One barrel design is to guide the sprung lock pins of a wheelchair's two arms and its seat.

- Datum: the barrel's nose, 0.5 mm from the locked shaft; z runs outward.
- Each mount has its outer face at z 16. The seat's is flat; the arm's is cast, with a draft of 1.2° to either side of its middle line. The thinnest is 12 mm thick.
- Arm pins: 12 mm diameter from 6.5 mm beyond the nose to z 15, then 9 mm to z 23, then a 6 mm stem. The seat's pin differs only in a 7 mm tip beyond the nose. Each must stop after 7 mm of travel.
- Spring: 11.5 mm outside, 15 mm long when fitted, on the pin's step at z 15.
- The arm's pull knob rests on the barrel's outer end at z 34; on the seat's barrel a 10 mm pull rod rests there.
- Round the arm's mount there is a 27 mm round opening in the cover.
- A welded tube of the seat crosses over its barrel's head, 13 mm from the barrel's axis.
- Load: 400 N on the armrest, 388 mm from the pivot, puts 9.1 kN across the pin, which the 40 mm shaft holds 17 mm from its axis.
- 1,500 a year.

The pin's side load sets the material. It acts about 3.5 mm outside the nose, on a guide 12 mm wide and 15 mm long. Direct pressure is 51 MPa and tilting adds about 223, so the bore's edge sees some 274 MPa. I choose 42CrMo4.

The nose screws into the mount by an M18 × 1.5 thread. The thread runs out in a groove 3 mm wide, so the shoulder at z 16 can reach the mount's face and fix the depth. On the seat's flat face it seats fully. On the arm's face as cast it would touch only the ridge, and stand about 0.2 mm clear at the sides, so I ask the arm mount's designer to cast that face 2 mm higher and mill it flat at z 16.

The bore is 12.1 mm to z 30. Its floor backs the spring and stops the pin's 9 mm step after exactly 7 mm. A 6.2 mm hole lets the stem through the last 4 mm.

The head is a 22 mm hexagon, its corners turned down to 24 mm across, which fits the 27 mm opening. Full corners, 25.4 mm across, would pass the seat's tube by only 0.3 mm, less than a weldment's usual error; these leave 1 mm. Turning from hexagon bar leaves those flats finished. Zinc plating protects it.

CAD program (CadQuery, mm):

```python
"""Latch barrel."""

import math

import cadquery as cq

BREAK = 0.5
LATCH_SEAT = 16
LATCH_L = 34
LATCH_AF = 22
LATCH_CORNERS = 24  # across the hexagon's corners, turned down to clear the seat's tube
LATCH_D = 12
BARREL_D = 18
BARREL_PITCH = 1.5
LATCH_STEM = 6
LATCH_SPRING_Z = 15
LATCH_SPRING_L = 15
LATCH_FLOOR = LATCH_SPRING_Z + LATCH_SPRING_L
LATCH_RELIEF = BARREL_D - 2.3, 2 * BARREL_PITCH  # the thread runs out in this groove, so that the shoulder seats

barrel_r = BARREL_D / 2
relief_r = LATCH_RELIEF[0] / 2
relief_z = LATCH_SEAT - LATCH_RELIEF[1]
corner_r = LATCH_CORNERS / 2
bore_r = (LATCH_D + 0.1) / 2
stem_r = (LATCH_STEM + 0.2) / 2

outside = [
    (barrel_r - BREAK, 0),
    (barrel_r, BREAK),
    (barrel_r, relief_z - BREAK),
    (barrel_r - BREAK, relief_z),
    (relief_r, relief_z),
    (relief_r, LATCH_SEAT),
    (corner_r - BREAK, LATCH_SEAT),
    (corner_r, LATCH_SEAT + BREAK),
    (corner_r, LATCH_L - BREAK),
    (corner_r - BREAK, LATCH_L),
]
bore = [
    (stem_r + BREAK, LATCH_L),
    (stem_r, LATCH_L - BREAK),
    (stem_r, LATCH_FLOOR),
    (bore_r, LATCH_FLOOR),
    (bore_r, BREAK),
    (bore_r + BREAK, 0),
]

hexagon = cq.Workplane("XY").polygon(6, LATCH_AF / math.cos(math.pi / 6)).extrude(LATCH_L)

result = (
    cq.Workplane("XZ")
    .polyline(outside + bore)
    .close()
    .revolve(360, (0, 0, 0), (0, 1, 0))
    .intersect(hexagon)
)
```
